- Right side of a sheet cover over the electronics on a robot's carriage. y runs toward the back, z up from the cover's lower edge.
- It is welded to a curved roof with this outer profile (y, z, corner radius): (−328, 0); (−328, 236, R15); (−225, 291, R150); (300, 291, R250); (530, 56, R40); (530, 0).
- Behind it lie a motor bay (y below 76, z below 225) and the electronics. Both must lose heat; a 120 mm fan blows in from the opposite side.
- A shelf on the moving ram slides through the lower front corner, as far as y −139.5 and z 4.5 in normal travel. If the ram overruns, it goes 5 mm further to its buffer and may squeeze that by 20 mm, which brings the shelf to y −114.5.
- Leads of two motors pass in split grommets that need 40 mm holes at (130, 81) and (200, 156).
- Screws: M4 at y 440 and 495, z 22.
- Hall air up to 45 °C; no outside load.
- 100 needed each year.

The roof brings all the curves, so this side stays flat: 1.5 mm DC01, laser-cut with every opening and welded to the roof's edge. It carries nothing but itself.

Vents cost only cutting time. Four chevrons, 76 mm high and about 970 mm² each, open the motor bay. Eight small ones, 28 mm high and about 360 mm² each, stand in two rows behind them. Two of these also serve the bay. The other six let the fan's air out of the electronics, about 2,100 mm² in all. That is small beside the fan, so the temperature inside has to be measured.

The lower front corner is notched back to y −108 and up to z 51, which leaves 31.5 mm behind the shelf at the end of its normal travel, and 6.5 mm if the ram overruns and squeezes its buffer fully. The two grommet holes are 40 mm, and the two M4 screws have 4.5 mm clearance holes.

CAD program (CadQuery, mm):

```python
"""Hood right."""

import cadquery as cq


def row(first, pitch, count):
    return [first + k * pitch for k in range(count)]


def pairs(xs, ys):
    return [(x, y) for x in xs for y in ys]


CLEARANCE = {3: 3.4, 4: 4.5, 5: 5.5, 6: 6.6, 8: 9, 10: 11, 12: 13.5, 16: 17.5}
HOOD_T = 1.5
HOOD_H, HOOD_FRONT, HOOD_BACK = 291, -328, 530
HOOD_LINE = [(HOOD_FRONT, 0), (HOOD_FRONT, 236, 15), (-225, HOOD_H, 150), (300, HOOD_H, 250), (HOOD_BACK, 56, 40), (HOOD_BACK, 0)]
NEST_NOTCH = [(HOOD_FRONT - 5, -5), (-108, -5), (-108, 51), (HOOD_FRONT - 5, 51)]
CHEVRONS = [(y, 106, 46, 38, 17) for y in row(-250, 80, 4)]
CHEVRONS += [(45 + 58 * k, z, 16, 14, 17) for k in range(4) for z in (191 + 14 * k, 38 - 6 * k)]
HOOD_SCREWS_RIGHT = pairs((440, 495), [22])
WALL_GROMMETS = [(130, 81), (200, 156)]
WALL_HOLE = 40


def make_hood_right():
    hood = cq.Workplane("YZ").polyline([p[:2] for p in HOOD_LINE]).close().extrude(HOOD_T)
    # a third number rounds that corner
    for y, z, *radius in HOOD_LINE:
        if radius:
            corner = cq.selectors.NearestToPointSelector((HOOD_T / 2, y, z))
            hood = hood.edges(corner).fillet(radius[0])

    hood = hood.cut(cq.Workplane("YZ").polyline(NEST_NOTCH).close().extrude(HOOD_T))

    vents = cq.Workplane("YZ")
    for y, z, back, half, stroke in CHEVRONS:  # vents
        vents = vents.polyline([
            (y, z),
            (y + back, z - half),
            (y + back + stroke / 2, z - half),
            (y + stroke, z),
            (y + back + stroke / 2, z + half),
            (y + back, z + half),
        ]).close()
    hood = hood.cut(vents.extrude(HOOD_T))

    outside = cq.Workplane("YZ", origin=(HOOD_T, 0, 0))
    hood = hood.copyWorkplane(outside).pushPoints(HOOD_SCREWS_RIGHT).hole(CLEARANCE[4])
    hood = hood.copyWorkplane(outside).pushPoints(WALL_GROMMETS).hole(WALL_HOLE)
    return hood


result = make_hood_right()
```
